- Last gear of a side brush drive: it turns the brush at 180 rpm with 0.03 N·m, and 0.12 when jammed.
- Datum: outer face of the gearbox's floor, z toward the brush.
- Driver: 12 teeth, module 0.5, 20°, shifted +0.3, z = 7.2 to 12.25, 19.5 mm away. The stage is 5.5 to 1. The driver is one piece with a larger wheel, 33.7 mm across at z = 4.3 to 7.2, whose teeth pass 2.65 mm from this gear's axis.
- Floor, up to z = 1.8, with a 4.15 mm bearing bore.
- Cover, from z = 12.4, with a bush that tapers from 8.1 to 7.97 mm and ends at z = 17.6. Floor and cover are PA6.
- Brush hub: its socket reaches from z = 18.6 to a floor at 23.2. It takes its torque from the shaft, and comes off for cleaning. A 2.2 x 9.5 mm thread-forming screw holds it, through a floor 2.2 mm thick.
- Dust and hair at the outer end.
- Yearly need: 60,000.

Wheel and shaft are one acetal moulding, which saves a joint that a jammed brush would work loose. Acetal runs dry in both plastic bearings.

The wheel has 66 teeth and is 3.8 mm wide. At its 16.5 mm radius the jammed torque is only 7.3 N. It is cored to a 1.8 mm web to keep the teeth round.

A 4 mm journal runs in the floor. Between it and the wheel the shaft is at most 4.9 mm thick, and so clears the driver's larger wheel by 0.2 mm. The long journal tapers to 7.82 mm, with the bush's own draft, and so keeps about 0.15 mm of play along its length. Shoulders at both ends leave 0.25 mm of end play.

Past the bush the shaft has two flats, 6 mm apart, for the brush hub. A hole in its end takes one thread-forming screw, so the brush comes off without opening the gearbox.

The part in CadQuery (millimetres):

```python
"""Brush gear."""

import math
import cadquery as cq

DRAFT = 0.6  # degrees, on the shaft and the screw's hole; teeth, cored recesses and the 4 mm journal have none
SMALL_PILOT = 1.7
UNDERSIDE = 10
SHIFT, BACKLASH = 0.3, 0.1
CASE_T, CASE_DEPTH = 1.8, 12.4
BRUSH_CASE_Z = 32.6
BRUSH_GEARS = (0.5, 12, 66)  # module, driver's teeth, wheel's teeth: 5.5 to 1


def polar(r, angle):
    return r * math.cos(math.radians(angle)), r * math.sin(math.radians(angle))


def tan(angle):
    return math.tan(math.radians(angle))


def post(d, z0, z1):
    """A round boss or cored hole, d across at its tip z1, and wider toward its root z0."""
    height = abs(z1 - z0)
    direction = cq.Vector(0, 0, 1 if z1 > z0 else -1)
    return cq.Workplane(obj=cq.Solid.makeCone(d / 2 + height * tan(DRAFT), d / 2, height, cq.Vector(0, 0, z0), direction))


def pilot(d, mouth, bottom):
    """A cored hole for a thread-forming screw: d across where the thread bites, and narrowing with the draft."""
    return post(d - 2 * (abs(bottom - mouth) - 4) * tan(DRAFT), mouth, bottom)


def teeth(module, count, z0, z1):
    """Involute teeth of a wheel, which is shifted in and has a gap on +x."""
    shift, pitch_r = -SHIFT, module * count / 2
    base, root, tip = pitch_r * math.cos(math.radians(20)), pitch_r + module * (shift - 1.25), pitch_r + module * (shift + 1)

    def involute(r):
        return math.sqrt(max((r / base) ** 2 - 1, 0)) - math.acos(min(base / r, 1))

    def half(r):
        return math.degrees((module * (math.pi / 2 + 2 * shift * tan(20)) - BACKLASH / 2) / (2 * pitch_r) + involute(pitch_r) - involute(r))

    flank = (root, (max(root, base) + tip) / 2, tip)
    outline = cq.Workplane("XY", origin=(0, 0, z0))
    for k in range(count):
        at = (k + 0.5) * 360 / count
        up, down = [polar(r, at - half(r)) for r in flank], [polar(r, at + half(r)) for r in flank[::-1]]
        outline = outline.lineTo(*up[0]) if k else outline.moveTo(*up[0])
        outline = outline.threePointArc(up[1], up[2]).lineTo(*down[0]).threePointArc(down[1], down[2])
    return outline.close().extrude(z1 - z0)


RIM = CASE_DEPTH


def wheel_of(gears, z0, z1, hub, web=1.8):
    """A gear wheel, cored on both faces between rim and hub."""
    module, _, count = gears
    wheel = teeth(module, count, z0, z1)
    inner, depth = module * (count - 3.1) - 3.4, (z1 - z0 - web) / 2
    for z in (z0, z1 - depth):
        wheel = wheel.cut(cq.Workplane("XY", origin=(0, 0, z)).circle(inner / 2).circle(hub / 2).extrude(depth))
    return wheel


def axle_end(z0, z1):
    """Two flats on a shaft, from their root z0."""
    root = cq.Workplane("XY", origin=(0, 0, z0))
    flats = root.rect(6, 10).extrude(z1 - z0, taper=DRAFT)
    return root.circle(7.8 / 2).extrude(z1 - z0, taper=DRAFT).intersect(flats)


BRUSH_HUB = BRUSH_CASE_Z - UNDERSIDE + 0.6
BUSH_END = BRUSH_HUB - 5.6


def make_brush_gear():
    return (
        wheel_of(BRUSH_GEARS, 7.8, 11.6, 10)
        .union(post(4.8, 8, CASE_T + 0.15))
        .union(cq.Workplane("XY", origin=(0, 0, 0.2)).circle(4 / 2).extrude(2.8))
        .union(post(9.9, 11, RIM - 0.1))
        .union(post(7.82, 11, BUSH_END + 0.4))
        .union(axle_end(BUSH_END, BRUSH_HUB))
        .cut(pilot(SMALL_PILOT, BRUSH_HUB, 12))
    )


result = make_brush_gear()
```
